A clear dome closes the front of an underwater camera housing, and this part holds it on. Measured from the housing's flat front face, the dome's rim is 97 mm across and 4 mm thick; above it the dome is 85 mm across, with a 1 mm radius at the root. Under the rim, in a groove 1.5 mm deep in the face, lies an O-ring of 2 mm cord, which must stay squeezed by 0.5 mm. The face has six M3 threads, 7 mm deep, on a 103 mm circle, and the housing is 110 mm across, which nothing may overhang. Water at up to 10 bar pushes the dome onto its seat, so the part bears only the O-ring's push and small pressures from inside. It works in sea water, and 300 are needed a year.

Depth presses the dome home by itself, so a light ring is enough. I turn it from thick 6061 tube, drill it in a jig and anodise it.

It is 7 mm thick. A pocket 97.4 mm across and 4 mm deep takes the rim, and a 3 mm lip reaches in over it to 86 mm. The pocket is as deep as the rim is thick, so the ring seats on the housing as the lip meets the rim, and the screws cannot go on squeezing the plastic. That holds only while no rim is thicker than its pocket is deep: one 0.1 mm too thick would keep the ring off the housing and take the screws' whole pull. So before it is made, the drawings must ask for a pocket of 4.00 to 4.05 mm and a rim of 3.95 to 4.00 mm. The O-ring can then lift the dome by up to 0.1 mm, so its groove must be 1.4 mm deep, not 1.5 mm, to keep the 0.5 mm of squeeze. The lip's inner corner has a 0.5 mm chamfer toward the radius at the dome's root.

The screw circle leaves little metal: 1.1 mm between a 3.4 mm hole and the pocket, and 1.8 mm to the outside. That will do for a clamping ring that carries so little pressure. M3 × 12 screws enter the housing by 5 mm. The outside is 110 mm, flush with the housing.

The part in CadQuery (millimetres):

```python
"""Dome ring."""

import cadquery as cq

CLEAR = {2: 2.4, 2.5: 2.9, 3: 3.4, 4: 4.5, 5: 5.5}
HULL_D = 110
BOLT_CIRCLE, LID_T = 103, 7
DOME_D = 85
DOME_RIM = 97
DOME_RIM_T = 4
DOME_RING_BEVEL = 1.5

hull_r = HULL_D / 2
bore_r = (DOME_D + 1) / 2
rim_r = (DOME_RIM + 0.4) / 2

# half section, chamfers included, as (radius, z)
profile = [
    (rim_r + 0.3, 0),
    (hull_r - 0.4, 0),
    (hull_r, 0.4),
    (hull_r, LID_T - 0.6),
    (hull_r - 0.6, LID_T),
    (bore_r + DOME_RING_BEVEL, LID_T),
    (bore_r, LID_T - DOME_RING_BEVEL),
    (bore_r, DOME_RIM_T + 0.5),
    (bore_r + 0.5, DOME_RIM_T),
    (rim_r, DOME_RIM_T),
    (rim_r, 0.3),
]

result = (
    cq.Workplane("XZ")
    .polyline(profile)
    .close()
    .revolve(360, (0, 0), (0, 1))
    .faces(">Z")
    .workplane(origin=(0, 0, LID_T))
    .polarArray(BOLT_CIRCLE / 2, 30, 360, 6)
    .hole(CLEAR[3])
)
```
